Tap water enters a heat exchanger at its rear through this connection. The rear cover lies sunk inside a thin steel rim, and that is the main difficulty.

Take the cover's outer face as the datum.
- The rim stands 4.6 mm above it and passes 16 mm from the port's axis. The union nut and its spanner have to work above the rim.
- The cover is 1.9 mm stainless sheet with a 14 mm H7 hole, countersunk 0.3 mm outside. Nothing may reach through to its inner face.
- The pipe has a G3/8 union nut (ISO 228) with a flat washer, and the nut needs 13 mm of travel.
- The port must stay square by itself until it is brazed with copper at about 1,120 °C.
- Duty: 8 L/min of drinking water, 5 to 110 °C, 10 bar. The 15 bar test pulls outward with about 260 N.
- 20,000 a year.

The rim fixes the first size. A 5 mm collar lifts the start of the nut's travel 0.4 mm above it, so nut and spanner stay clear.

Above the collar come a 3 mm relief, 14.6 mm in diameter, and 10 mm of G3/8 thread. The thread can be cut right through into the relief, and the nut runs all the way to the collar. The end is flat for the washer.

I bore it 10 mm. At 8 L/min the water runs at 1.7 m/s, a velocity head of 1.4 kPa, and the relief keeps 2.3 mm of wall. The 260 N pull gives about 3 MPa there.

The 21 mm collar seats on the cover outside the countersink, with a braze face 3.2 mm wide. A 14.05 mm spigot presses lightly into the hole and stops 0.1 mm short of the inner face. All of it is turned from 304 bar, which takes the furnace heat and suits drinking water.

The model, in CadQuery:

```python
"""Rear tap port."""

import cadquery as cq

TAP = dict(d=16.66, pitch=1.337, lead_in=0.9, relief=14.6, bore=10, collar=21, hole=14)  # ISO 228 G3/8 male
NIPPLE_L, UNDERCUT_L = 13, 3  # a nut runs right up to the collar
REAR_COLLAR = 5
SPIGOT_L, EDGE = 1.8, 0.3  # the spigots end inside the covers
TIGHT = 0.05  # a light press fit holds each fitting square until it is brazed


def port(collar_l, d, pitch, lead_in, relief, bore, collar, hole):
    """The collar seats on z = 0; the flat end takes the washer of a union nut."""
    return (
        cq.Workplane("XY", origin=(0, 0, -SPIGOT_L))
        .circle((hole + TIGHT) / 2)
        .extrude(SPIGOT_L)
        .faces("<Z")
        .chamfer(EDGE)
        .faces(">Z")
        .workplane()
        .circle(collar / 2)
        .extrude(collar_l)
        .faces(">Z")
        .workplane()
        .circle(relief / 2)
        .extrude(UNDERCUT_L)
        .faces(">Z")
        .workplane()
        .circle(d / 2)
        .extrude(NIPPLE_L - UNDERCUT_L)
        .faces(">Z")
        .chamfer(lead_in)
        .faces(">Z")
        .workplane()
        .hole(bore)
        .edges(cq.selectors.RadiusNthSelector(0))
        .chamfer(EDGE)
    )


result = port(REAR_COLLAR, **TAP)
```
